- Closes the left side of a humanoid robot's torso, from ribs to shoulder.
- Datum: the waist joint's centre; x forward, y left, z up.
- It is fixed to an aluminium side plate whose outer face is at y = 90, from x = −118 to 78 and z = 29 to 290.
- Behind the shoulder that plate has a window, from x = −104 to −46 and z = 258 to 278. The 48 V power board lies inside it, with its edge at y = 53.
- A 60 mm fan on the plate, centred at x = −44, z = 127, reaches y = 105 and draws its air through this cover.
- A brake resistor at x = 11, z = 155 reaches y = 106 and gets hot in short bursts.
- The shoulder's barrel, 89 diameter, passes through at x = 0, z = 338.
- Neighbouring covers meet it at y = 98 on the back and on top of the shoulder. In front the seam runs up the side at x = 46 to 76, and below at z = 46 to 85. Their rounded surface is 116 from the middle at z = 60, 122 at z = 150 and 136 at z = 290.
- People steady the robot with a hand behind the shoulder.
- It comes off for service. 20 a year.

At twenty a year a mould for this double-curved skin would never pay, so I print it in PA12 and paint it. The wall is 3 mm. Four posts, 10.4 mm across, run from it to the side plate, each with a 6.4 mm tunnel for an M3 button screw. The screws clamp 3 mm of nylon against metal. The cover comes off sideways, but only once the arm and the fork that holds it are off, because it closes right round the shoulder's barrel.

Thirteen slots of 58 × 2 mm lie over the fan. They give 1,500 mm² against about 2,060 in the fan's own ring, so they throttle it somewhat, but a finger can't get in. The skin passes the resistor with more than 10 mm of air, in the fan's draught.

A 93 mm hole leaves 2 mm round the shoulder's barrel, and the seams are 0.8 mm wide, which hides the spread of printed parts. Behind the shoulder the skin steps in to y = 108, as a hold for a hand. More air slots lie on top of the shoulder.

The hold keeps a whole floor of 3 mm, because the side plate's window lies right behind it. Through an opening there 59 mm high and 22 wide, a finger would pass that window to the 48 V power board, 55 mm further in, where a key or a screwdriver could short it.

The part in CadQuery (millimetres):

```python
"""Left flank cover."""

import math
import cadquery as cq

SHOULDER_HEIGHT = 338  # above the waist joint's centre
SHOULDER_FACE = 142
SEAM = 0.4  # half the gap between two covers
COVER = 3  # wall of a printed cover
CLEARANCE = 3.4
COUNTERBORE = 6.4
SIDE_PLATE = (84, 90)
BEAM_DEPTH = 45
FLANK_SEAM = 98
VENT = (-44, 127)
TORSO_SKIN = [(14, -136, 98, -108, 108, 4.5), (60, -144, 106, -116, 116, 4.5), (150, -146, 117, -122, 122, 4.5), (205, -158, 121, -126, 126, 4.2),
              (290, -155, 121, -136, 136, 3.8), (340, -151, 112, -139, 139, 3.5), (375, -146, 92, -138, 138, 3.3), (400, -132, 68, -128, 128, 3),
              (416, -104, 54, -102, 102, 2.7), (426, -62, 46, -58, 58, 2.3)]


def polar(r, angle):
    return r * math.cos(math.radians(angle)), r * math.sin(math.radians(angle))


def section(z, x0, x1, y0, y1, n):
    """A superellipse at height z."""
    x, y, a, b = (x0 + x1) / 2, (y0 + y1) / 2, (x1 - x0) / 2, (y1 - y0) / 2
    turns = [k * math.pi / 200 for k in range(201)]
    rise = [0, *(math.sin(t) ** (2 / n) for t in turns[1:-1]), 0]
    fine = [(a * math.copysign(abs(math.cos(t)) ** (2 / n), math.cos(t)), b * r) for t, r in zip(turns, rise)]
    run = [0]
    for p, q in zip(fine, fine[1:]):
        run.append(run[-1] + math.dist(p, q))
    flat = [fine[0]]
    for k in range(1, 16):
        s = run[-1] * k / 16
        i = sum(r <= s for r in run) - 1
        t = (s - run[i]) / (run[i + 1] - run[i])
        flat.append(tuple(p + (q - p) * t for p, q in zip(fine[i], fine[i + 1])))
    flat.append(fine[-1])
    edges = []
    for side in (1, -1):
        ways = [cq.Vector(0, way * side * run[-1] / 16, 0) for way in (1, -1)]
        points = [cq.Vector(x + u, y + side * v, z) for u, v in flat]
        edges.append(cq.Edge.makeSpline(points, tangents=ways, parameters=list(range(17)), scale=False))
    return cq.Wire.assembleEdges(edges)


def even(rows, count=22):
    """Rows at even steps, on curves that pass through the given ones and never overshoot them."""
    steps = [math.hypot(b[0] - a[0], max(abs(v - u) for u, v in zip(a[1:5], b[1:5]))) for a, b in zip(rows, rows[1:])]
    rates = [[(v - u) / h for u, v in zip(a, b)] for a, b, h in zip(rows, rows[1:], steps)]
    slopes = [rates[0], *([2 * p * q / (p + q) if p * q > 0 else 0 for p, q in zip(a, b)] for a, b in zip(rates, rates[1:])), rates[-1]]
    out = []
    for i in range(count):
        s, k = i * sum(steps) / (count - 1), 0
        while k < len(steps) - 1 and s > steps[k]:
            s, k = s - steps[k], k + 1
        t, h = s / steps[k], steps[k]
        out.append([(1 + 2 * t) * (1 - t) ** 2 * a + t * (1 - t) ** 2 * h * p + t * t * (3 - 2 * t) * b + t * t * (t - 1) * h * q
                    for a, b, p, q in zip(rows[k], rows[k + 1], slopes[k], slopes[k + 1])])
    return out


def skin(rows, wall=0):
    """A smooth solid lofted through rows. With a wall: the room inside it, which runs 0.5 past both ends."""
    if wall:
        near = [(rows[max(k - 1, 0)], rows[min(k + 1, len(rows) - 1)]) for k in range(len(rows))]
        rows = [[r[0], *(r[i] + wall * min(math.hypot(1, (b[i] - a[i]) / (b[0] - a[0])), 3) * (1 if i % 2 else -1) for i in range(1, 5)), r[5]]
                for r, (a, b) in zip(rows, near)]
        rows[0][0] -= 0.5
        rows[-1][0] += 0.5
    return cq.Workplane(obj=cq.Solid.makeLoft([section(*r) for r in even(rows)]))


FLANK_SPOTS = [(-104, 175), (30, 95), (-70, 232), (24, 250)]
FLANK_EDGE = [(20, 46), (66, 85), (66, 140), (46, 190), (62, 262), (76, 330), (40, 440)]
SCREW_SEAT = SIDE_PLATE[1] + COVER


def boss(d, start, end):
    """Cylinders on the axes of the cover's screws, measured outwards from the seats of their heads."""
    return (
        cq.Workplane("XZ", origin=(0, SCREW_SEAT + start, 0))
        .pushPoints(FLANK_SPOTS)
        .circle(d / 2)
        .extrude(start - end)
    )


def grip(g, start):
    """The hand hold, grown by g, from y = start outwards."""
    return (
        cq.Workplane("XZ", origin=(0, start, 0))
        .polyline([(-112 - g, 250 - g), (-56 + g, 246 - g), (-56 + g, 358 + g), (-102 - g, 356 + g)])
        .close()
        .extrude(start - 150)
        .edges("|Y")
        .fillet(8 + g)
    )


def torso_shell(outer):
    """The torso skin, from which the cover is cut."""
    room = skin(TORSO_SKIN, COVER).cut(grip(COVER, 105)).cut(boss(COUNTERBORE + 4, -COVER, 70))
    return (
        outer.cut(room)
        .cut(grip(0, 105 + COVER))  # hand hold behind the shoulder; its whole floor guards the power board
        .cut(boss(CLEARANCE, -COVER - 0.01, 0))
        .cut(boss(COUNTERBORE, 0, 70))
    )


def make_flank_cover():
    outer = skin(TORSO_SKIN)

    # stands proud round the vent on the shoulder
    frame = (
        cq.Workplane("XY", origin=(-34.5, 112, 390))
        .rect(45, 22)
        .extrude(40)
        .edges("|Z")
        .fillet(3)
        .intersect(outer.translate((0, 0, 2)))
        .cut(outer.translate((0, 0, -1)))
    )

    corners = [(-170, 60 + SEAM), *[(x - SEAM, z + SEAM * (z < 100)) for x, z in FLANK_EDGE[:-1]], FLANK_EDGE[-1], (-170, 440)]
    cover = (
        cq.Workplane("XZ", origin=(0, FLANK_SEAM + SEAM, 0))
        .polyline(corners)
        .close()
        .extrude(FLANK_SEAM + SEAM - 160)
        .edges("|Y")
        .fillet(18)
        .union(boss(14, -COVER - 1, 10))
        .intersect(torso_shell(outer))
    )

    shoulder = (
        cq.Workplane("XZ", origin=(0, SHOULDER_FACE + 10, SHOULDER_HEIGHT))
        .circle(BEAM_DEPTH + 1.5)
        .extrude(60)
    )
    vents = (
        cq.Workplane("XZ", origin=(VENT[0], 140, VENT[1]))
        .rarray(1, 4.5, 1, 13)
        .rect(58, 2)
        .extrude(30)
    )
    slot = cq.Workplane("XZ", origin=(-90, 130, 129.5)).slot2D(11, 4, 90).extrude(20)
    cover = cover.cut(shoulder).cut(vents).cut(slot).union(frame)

    frame_slots = (
        cq.Workplane("XY", origin=(0, 0, 390))
        .pushPoints([(x, 112) for x in range(-52, -14, 5)])
        .rect(2, 16)
        .extrude(40)
    )
    # slots along the seam
    seam_slots = (
        cq.Workplane("XY", origin=(0, 0, 385))
        .pushPoints([(x, FLANK_SEAM) for x in (-100, -85, -70)])
        .rect(11, 8)
        .extrude(50)
    )
    shoulder_slot = (
        cq.Workplane("XZ", origin=(0, 104, SHOULDER_HEIGHT))
        .moveTo(*polar(62, 32))
        .threePointArc(polar(62, 58), polar(62, 84))
        .lineTo(*polar(58, 84))
        .threePointArc(polar(58, 58), polar(58, 32))
        .close()
        .extrude(-50)
    )
    return cover.cut(frame_slots).cut(seam_slots).cut(shoulder_slot)


result = make_flank_cover()
```
